Two jaws need their pivots on the front of an underwater gripper, and the rod that works them has to be kept from turning. Datum is the hub's flat front face, 36 mm across, with two M4 threads 12.5 mm above and below the axis.

- Jaws: 6 mm thick with a 1 mm washer on each side, on 5 mm shoulder bolts with 16 mm shoulders. The pivots lie 19 mm to each side, 19 mm ahead.
- Rod: on the axis, 8 mm thick with flats 6.5 mm apart where it leaves the hub.
- Yoke on the rod: 19.6 mm wide and 8.2 mm thick, sliding between the jaws; its back comes to 7.7 mm from the hub.
- Dome nut before the yoke: M5, 8 mm across flats and 9.2 mm across corners; its back comes to 24.7 mm from the hub.

The rod pulls or pushes with 1280 N and tries to turn with 0.6 N m. The wrist turns the lot with 4.7 N m. Sea water, sand, hard knocks. 150 a year.

The job is a fork on a foot, stiff enough that the jaws stay in line. It is milled from solid 6061-T6 and anodised; both ears are drilled in one pass, so the pivots are square.

The foot is 5 mm thick and takes two M4 screws, 25 mm apart. Turning the wrist loads each with 4700/25 = 188 N, and a pushing rod with 640 N.

The fork is 48 mm wide and 15.8 mm high, just under the bolts' shoulders, so tightening them doesn't pinch the jaws. An 8.4 mm slot clears jaw, washers and yoke, and leaves two ears of 3.7 mm. A 10.2 mm bore between them clears the dome nut, which comes 0.3 mm inside the fork, and leaves 2.8 mm of each ear there. Each pivot carries about 660 N, which is 660/(2 × 3.7 × 5.1) = 17 MPa in the holes. The slot's floor lies 6 mm from the hub, 1.7 mm behind the yoke.

The rod passes the foot in a slot 6.6 mm wide, 0.1 mm over its flats. That stops it from turning without a key.

The part in CadQuery (millimetres):

```python
"""Crosspiece. z runs forward along the rod's axis, with the hub's front face at z = 178; y is up. So UP points forward here, and AFT up."""

import cadquery as cq

SIDES = (1, -1)  # port, starboard
CLEAR = {2.5: 2.9, 3: 3.4, 4: 4.5, 5: 5.5, 6: 6.6}  # ISO 273 medium
HUB_Z = 178
PIVOT_X = 19
PIVOT_Z = 197
FORK = (48, 15.8, 8.4)
ROD_D = 10
CROSS_BOLT_R = 12.5
ROD_NECK = 8
ROD_FLATS = 6.5

CROSS_T, ROD_SLOT = 5, (ROD_NECK + 0.8, ROD_FLATS + 0.1, 2.2)

(wide, high, slot), z = FORK, HUB_Z + CROSS_T
top = PIVOT_Z + 6
hub = cq.Workplane("XY", origin=(0, 0, HUB_Z))
seat = cq.Workplane("XY", origin=(0, 0, z + 1))

cross = (
    hub.rect(41, 36)
    .extrude(CROSS_T)
    .union(hub.rect(wide, high).extrude(CROSS_T))
    .edges("|Z exc (<X or >X or <Y or >Y)")
    .fillet(3.2)
    .edges("|Z and (<Y or >Y)")
    .fillet(2)
    .union(hub.rect(wide, high).extrude(top - HUB_Z))
)

fork_slot = seat.rect(2 * wide, slot).extrude(top - z - 1)
rod_bore = seat.circle((ROD_D + 0.2) / 2).extrude(top - z - 1)
rod_slot = hub.rect(ROD_SLOT[0], ROD_SLOT[1]).extrude(CROSS_T + 1).edges("|Z").fillet(ROD_SLOT[2])
bolt_holes = (
    hub.pushPoints([(0, j * CROSS_BOLT_R) for j in SIDES])
    .circle(CLEAR[4] / 2)
    .extrude(CROSS_T)
)
pivot_holes = (
    cq.Workplane("XZ", origin=(0, high / 2, PIVOT_Z))
    .pushPoints([(k * PIVOT_X, 0) for k in SIDES])
    .circle(5.1 / 2)
    .extrude(high)
)

result = cross.cut(fork_slot).cut(rod_bore).cut(rod_slot).cut(bolt_holes).cut(pivot_holes)
```
